The front chuck of our tube cutter turns endlessly at up to 80 rpm, yet its jaw cylinders need air all the time. This stationary ring passes two separate lines of oiled air at 6 bar, one to close and one to open, into the turning hub. Quantity: 200 a year.

Datum: the front face of the fixed housing wall, on the chuck's axis.

- The wall is 35 mm thick with a 330 mm bore. The main bearing starts at its rear face.
- The hub is 300 mm in diameter. Its air holes lie 13.5 mm behind the datum and 7.5 mm ahead of it.
- Seals: PTFE rings on O-rings, for grooves of 311 mm diameter and 4.2 mm width.
- A gear with a 440 mm bore turns round the ring from 5 mm ahead of the datum. A plate turns 33 mm ahead.
- The hoses come through the wall 204 mm from the axis, 10 degrees either side of the top. Their G1/8 elbows stand 21 mm high.

Two air lines need two channels and three seals, so that neither line leaks into the other or outside. The channels are 8 mm wide and sit over the hub's holes. Lands of 4.4 mm part them from the seal grooves.

The bore is 300.4 mm, so the hub runs only on the PTFE, at pi x 0.3 x 80 / 60 = 1.3 m/s. The ring carries no bearing load, and aluminium is enough.

A barrel fits the wall's bore and ends 4 mm short of the bearing. A 380 mm flange, 25 mm thick, lies on the wall's front face with four sunk M6 screws. It leaves 30 mm to the gear's bore, room for the 21 mm elbows on its rim.

From each port a 5 mm way runs lengthwise to its channel, 160 mm from the axis. That leaves at least 1.5 mm of metal over the seal grooves. The ways are drilled from the front and plugged. A 4 mm cross hole joins each way to its channel, drilled from inside the bore with an angle head.

Channels and grooves are turned with the bore, which keeps them concentric. Ports and bolt holes are cut on five axes.

CAD program (build123d, mm):

```python
"""Air ring. z runs forward along the chuck's axis, y points up; the datum, the wall's front face, lies at z = -205."""

import math
from collections import namedtuple
from build123d import *

Screws = namedtuple("Screws", "kind d length way points")
CAP = "Cap screw"
UP = (0, 0, 1)
DOWN = (0, 0, -1)
RIGHT = (1, 0, 0)


def both(half, middle=0):
    return (middle - half, middle + half)


def row(count, pitch, middle=0):
    return [middle + pitch * (k - (count - 1) / 2) for k in range(count)]


def grid(xs, ys, zs=0):
    xs, ys, zs = [v if isinstance(v, (list, tuple)) else [v] for v in (xs, ys, zs)]
    return [(x, y, z) for x in xs for y in ys for z in zs]


def turned(x, y, angle):
    c, s = math.cos(math.radians(angle)), math.sin(math.radians(angle))
    return (x * c - y * s, x * s + y * c)


def circle(diameter, count, z=0, start=0):
    return [(*turned(diameter / 2, 0, start + 360 * k / count), z) for k in range(count)]


def facing(way, *points):
    """Places at the points, each with its z along the way."""
    return [Plane(point, z_dir=way).location for point in points]


ALONG_X = Plane.YZ.location  # a piece's z along x, its y up
G_EIGHTH = 9.73
ST = 4.8
CLEARANCE = {4: 4.5, ST: 5.5, 5: 5.5, 6: 6.6, 8: 9, 10: 11, 12: 13.5, 16: 17.5}
COUNTERBORE = {4: 8, ST: 10, 5: 10, 6: 11, 8: 14, 10: 18, 12: 20}
RUNNING = 0.05
FRONT_WALL_Z = (-240, -205)
HUB_D = 300
AIR_RING_D, AIR_RING_Z, SEAL_Z, SEAL = 330, (-236, -180), row(3, 21, -208), (311, 4.2)
AIR_GROOVES, AIR_CHANNEL, AIR_GAP = row(2, 21, -208), 8, 0.4  # one channel closes the jaws, the other opens them
AIR_FLANGE, AIR_TURNS, AIR_RISER_R = 380, both(10, 90), 160
AIR_PORTS = [Rot(0, 0, turn) * Plane((AIR_FLANGE / 2 - 1, 0, (FRONT_WALL_Z[1] + AIR_RING_Z[1]) / 2), DOWN, RIGHT).location for turn in AIR_TURNS]
FEED_D = 5
PLUG_THREAD = (6, 9)
AIR_RING_SCREWS = Screws(CAP, 6, 30, UP, circle(356, 4, AIR_RING_Z[1] - 7))
CUT = Mode.SUBTRACT
LOW = (Align.CENTER, Align.CENTER, Align.MIN)


def disc(diameter, z0, z1, at=((0, 0),), mode=Mode.ADD):
    """A cylinder from z0 to z1 at each place."""
    with Locations(*at), Locations((0, 0, min(z0, z1))):
        Cylinder(diameter / 2, abs(z1 - z0), align=LOW, mode=mode)


def bore(diameter, z0, z1, at=((0, 0),)):
    disc(diameter, z0, z1, at, CUT)


def seats(screws, place=Location()):
    return [place * seat for seat in facing(screws.way, *screws.points)]


def drill(screws, place=Location()):
    """Clearance holes; place: where the screws' frame lies in the piece."""
    bore(CLEARANCE[screws.d], -screws.length, 0, seats(screws, place))


def sink(screws, place=Location(), depth=None):
    """Clearance holes with counterbores."""
    drill(screws, place)
    bore(COUNTERBORE[screws.d], 0, depth or 2 * screws.d, seats(screws, place))


with BuildPart() as ring:
    disc(AIR_RING_D - RUNNING, *AIR_RING_Z)
    disc(AIR_FLANGE, FRONT_WALL_Z[1], AIR_RING_Z[1])
    bore(HUB_D + AIR_GAP, *AIR_RING_Z)
    bore(SEAL[0], *both(SEAL[1] / 2), grid(0, 0, SEAL_Z))
    bore(HUB_D + AIR_CHANNEL, *both(AIR_CHANNEL / 2), grid(0, 0, AIR_GROOVES))
    bore(18, 0, 2, AIR_PORTS)  # spot faces
    bore(G_EIGHTH, -11, 0, AIR_PORTS)
    bore(4, AIR_RISER_R - AIR_FLANGE / 2, 0, AIR_PORTS)
    for turn, z in zip(AIR_TURNS, AIR_GROOVES):
        bore(FEED_D, z - 3, AIR_RING_Z[1], [turned(AIR_RISER_R, 0, turn)])
        bore(PLUG_THREAD[0], AIR_RING_Z[1] - PLUG_THREAD[1], AIR_RING_Z[1], [turned(AIR_RISER_R, 0, turn)])
        bore(4, HUB_D / 2, AIR_RISER_R, [Rot(0, 0, turn) * Pos(0, 0, z) * ALONG_X])
    sink(AIR_RING_SCREWS)

result = ring.part
```
